Design the face to which a robot's grippers are bolted. Dealers change grippers often. All angles run counterclockwise as seen from the drive side.

- Tool side: ISO 9409-1-100-6-M8, 125 mm outside, six M8 on a 100 mm circle from 0°, an 8 mm dowel hole on that circle at 30°, and a recess 63 mm across and 8 mm deep.
- Drive side: a reducer output 112 mm across, whose end face lies 19 mm from the tool face. It stands 8 mm out of its housing. It has twelve M8 threads on an 82 mm circle, at 15° and every 30° from there, and an 8 mm dowel 48 mm from the axis at 270°.
- Nothing that fastens the drive side may stand proud of the tool face.
- Torque about the axis: 660 N m at the peak. A 130 kg load hangs from the face.
- An 8 mm gauge pin must enter the rim at 90°, to set the axis's zero.
- 300 a year.

Both faces are largely given, so the work lies in fitting two hole patterns into 19 mm. I turn the flange from C45 bar: steel threads stand repeated gripper changes. Holes are made on the mill, the dowel and gauge holes reamed in a jig, and the part is blackened.

The twelve drive screws go in from the tool side. Counterbores 14 mm wide and 8.5 mm deep sink their heads 0.5 mm below the face and leave 10.5 mm under them. At 15° from the tool threads they keep almost 4 mm of metal between. With class 12.9 screws at about 30 kN each, friction holds 12 x 30,000 x 0.12 x 0.041 = 1,770 N m, well over 660.

A rim 5 mm high at the back fits over the 112 mm output and centres the flange, 3 mm clear of the housing. The tool threads are 13 mm deep and blind.

CAD program (CadQuery, mm):

```python
"""Tool flange. z = 0 is the tool face, and +z points to the drive side."""

import math
import cadquery as cq

PITCH = 1.25  # M8, ISO 261
CLEAR = 9  # M8, ISO 273
DRILL_POINT = 118
LEAD = 0.5


def drilled(*wall):
    """A hole's tool along +z from the origin: its wall as (radius, depth), then the drill point."""
    core, depth = wall[-1]
    tip = depth + core / math.tan(math.radians(DRILL_POINT / 2))
    return (
        cq.Workplane("XZ")
        .polyline([(0, 0), (wall[0][0], 0), *wall, (0, tip)])
        .close()
        .revolve(360, (0, 0, 0), (0, 1, 0))
    )


def reamed(d, depth):
    return drilled((d / 2, depth + 0.6), (d / 2 - 0.1, depth + 0.6))


def tapped(d, full, depth, pitch):
    core = (d - pitch) / 2
    return drilled((d / 2, full), (core, full), (core, depth))


FLANGE_DOWN = 220
DOWEL, ZERO_PIN = 8, 8  # the dowels, across; the gauge pin that sets the axis's zero
OUTPUT_D, OUTPUT_L = 112, 50
OUT_CIRCLE, OUT_COUNT, OUT_START = 82, 12, 15
OUTPUT_DOWEL = 48
REGISTER = 5
CUP_BOTTOM = -59
GEAR_CASE_L = 92
FLANGE_D, FLANGE_CIRCLE, FLANGE_RECESS, FLANGE_SUNK = 125, 100, 63, 8.5
FLANGE_BORE, RECESS_DEPTH = 20, 8
FLANGE_T = FLANGE_DOWN + CUP_BOTTOM - GEAR_CASE_L - OUTPUT_L
FLANGE_END = FLANGE_T + REGISTER

# The turned shape, as a half section of (radius, z) with chamfered corners
flange = (
    cq.Workplane("XZ")
    .polyline([
        (FLANGE_D / 2 - LEAD, 0),
        (FLANGE_D / 2, LEAD),
        (FLANGE_D / 2, FLANGE_END - LEAD),
        (FLANGE_D / 2 - LEAD, FLANGE_END),
        (OUTPUT_D / 2 + LEAD, FLANGE_END),
        (OUTPUT_D / 2, FLANGE_END - LEAD),
        (OUTPUT_D / 2, FLANGE_T),
        (FLANGE_BORE / 2 + LEAD, FLANGE_T),
        (FLANGE_BORE / 2, FLANGE_T - LEAD),
        (FLANGE_BORE / 2, RECESS_DEPTH + LEAD),
        (FLANGE_BORE / 2 + LEAD, RECESS_DEPTH),
        (FLANGE_RECESS / 2, RECESS_DEPTH),
        (FLANGE_RECESS / 2, LEAD),
        (FLANGE_RECESS / 2 + LEAD, 0),
    ])
    .close()
    .revolve(360, (0, 0, 0), (0, 1, 0))
)

# Flange screws, class 12.9: they hold 1770 N m by friction
flange = (
    flange.faces("<Z")
    .workplane(origin=(0, 0, 0))
    .polarArray(OUT_CIRCLE / 2, OUT_START, 360, OUT_COUNT)
    .cboreHole(CLEAR, 14, FLANGE_SUNK)
)

# Tapped holes and dowel in the tool face
tap = tapped(8, 13, 15.5, PITCH).val()
taps = (
    cq.Workplane("XY")
    .polarArray(FLANGE_CIRCLE / 2, 0, 360, 6)
    .eachpoint(lambda loc: tap.moved(loc))
)
dowel_angle = math.radians(30)
dowel = reamed(DOWEL, 9).translate((
    FLANGE_CIRCLE / 2 * math.cos(dowel_angle),
    FLANGE_CIRCLE / 2 * math.sin(dowel_angle),
    0,
))

# Dowel to the reducer's output, and the zero pin in the rim
output_dowel = (
    reamed(DOWEL, 8)
    .rotate((0, 0, 0), (1, 0, 0), 180)
    .translate((0, -OUTPUT_DOWEL, FLANGE_T))
)
zero_pin = (
    reamed(ZERO_PIN, 8)
    .rotate((0, 0, 0), (1, 0, 0), 90)
    .translate((0, FLANGE_D / 2, 10))
)

result = flange.cut(taps).cut(dowel).cut(output_dowel).cut(zero_pin)
```
